Two of these hold the centre conductor of a coaxial lightning arrester on axis, so we need 100,000 a year.

Each sits in a 7.6 mm bore, against a step where the bore narrows to 7.0 mm. The conductor's 3.8 mm shoulder bears on the other face, 4.0 mm from the step. Between the two, the conductor's seat will be turned to suit whatever bore you choose. The line inside must be within 2 ohms of 50, up to 6 GHz, with little loss.

A gas tube pushes the conductor sideways, 4.8 N at each support. Contacts are soldered on right beside the faces after these are fitted. They are then pushed into their bores with no other fastening, and should have no play from -40 to 85 °C.

Soldering next to the face rules out most plastics that are good at 6 GHz. PTFE stands the heat, loses little and has a low dielectric constant, about 2.1.

That constant sets the bore. With 7.6 mm outside, a 2.2 mm bore gives 60 × ln(7.6/2.2)/√2.1 = 51 ohms. A plastic with a higher constant would need a thinner, weaker conductor.

The length is 4.0 mm, to fill the space between step and shoulder. The outside is 7.68 mm, 1% over its bore, so it is pressed in and starts without play. Both ends taper to 7.45 mm over 0.3 mm so that they enter easily, and being alike they can go in either way round.

No play at -40 °C can't be promised, though. PTFE creeps under the squeeze, most of all at 85 °C, and from there to -40 °C it shrinks about 1.4% more than a brass bore: 7.6 × 0.014 = 0.1 mm. Once it has crept it can be nearly that loose in the cold, and a tighter fit would only creep more. The gas tube's push would still hold it to one side of the bore, but not endwise. So before the 100,000 are made, fitted pairs must be taken from 85 to -40 °C several times and their play measured in the cold. If they are loose, the bush needs a plastic that creeps and shrinks less, such as PEEK. Its constant of about 3.2 asks for a 1.7 mm bore, and so for that thinner conductor, and its press fit must be worked out afresh.

The shape is a plain bush, turned and drilled from rod. PTFE can't be injection moulded like ordinary plastics, so rod is the simple way even at this number.

CAD program (CadQuery, mm):

```python
"""Insulator."""

import cadquery as cq

EDGE, SMALL_EDGE = 0.3, 0.15  # chamfers
BORE_D = 7.6
BEAD_BORE = 2.2
BEAD_L = 4
BEAD_TIGHT = 0.08
BEAD_OUTSIDE = [
    (BORE_D - SMALL_EDGE, 0), (BORE_D + BEAD_TIGHT, EDGE), (BORE_D + BEAD_TIGHT, BEAD_L - EDGE), (BORE_D - SMALL_EDGE, BEAD_L)]
inside = [(BEAD_BORE, 0), (BEAD_BORE, BEAD_L)]

result = (
    cq.Workplane("XZ")
    .polyline([(d / 2, z) for d, z in BEAD_OUTSIDE + inside[::-1]])
    .close()
    .revolve(360, (0, 0, 0), (0, 1, 0))
)
```
